We need the fixed tube that one leg of a cornet's tuning slide runs in. One per instrument, 600 a year.

Distances are from its open mouth. The slide's leg is 12.52 mm outside, lapped, and reaches 53 mm in when home. A ring of 13.5 mm outside diameter on the leg must stop against the mouth. At the far end comes a bent tube, 12.5 mm outside and 11.5 mm bore, whose end face lies at 54 mm; it stays straight to 80 mm. A brace is soldered to the side at about 43 mm.

Players draw the slide by up to 50 mm and expect it to stay where they leave it, greased, with no leak at 0.1 bar. A stuck slide gets pulled with 40 N. The inside is always wet.

Grease can hold and seal a leg only in a close bore, so the tube is finished at 12.55 mm, 0.03 mm over the leg. Soldering the brace and the bent tube would distort such a bore, so it is honed after both are on.

The same 12.55 mm takes the bent tube with 0.05 mm for solder. A lap of 4 mm makes the length 54 + 4 = 58 mm. The hone can't reach the lap once the bent tube is in, so these 4 mm are reamed to 12.55 mm before soldering. The joint has 157 mm² of solder, so a 40 N pull shears it at 0.25 MPa.

Outside it is 13.5 mm, flush with the stop ring, which leaves a wall of 0.475 mm. The bent tube's end face closes the far end to the hone, which has 1 mm to run out past the end of the leg. It is sawn from drawn C260 tube and nickel-plated outside, with the bore masked.

CAD program (CadQuery, mm):

```python
"""Upper main tube. Drawn tube, honed once it is soldered in place."""

import cadquery as cq

TUBE, WALL, GAP = 12.5, 0.5, 0.05  # drawn tube; GAP is the play for solder
SLEEVE = TUBE + 2 * WALL
MAIN_TUBE = 58
SOCKET_R = (TUBE + GAP) / 2
d = SLEEVE
bore = 2 * SOCKET_R
length = MAIN_TUBE

ring = cq.Workplane("XY").circle(d / 2).circle(bore / 2).extrude(length)

result = ring
```
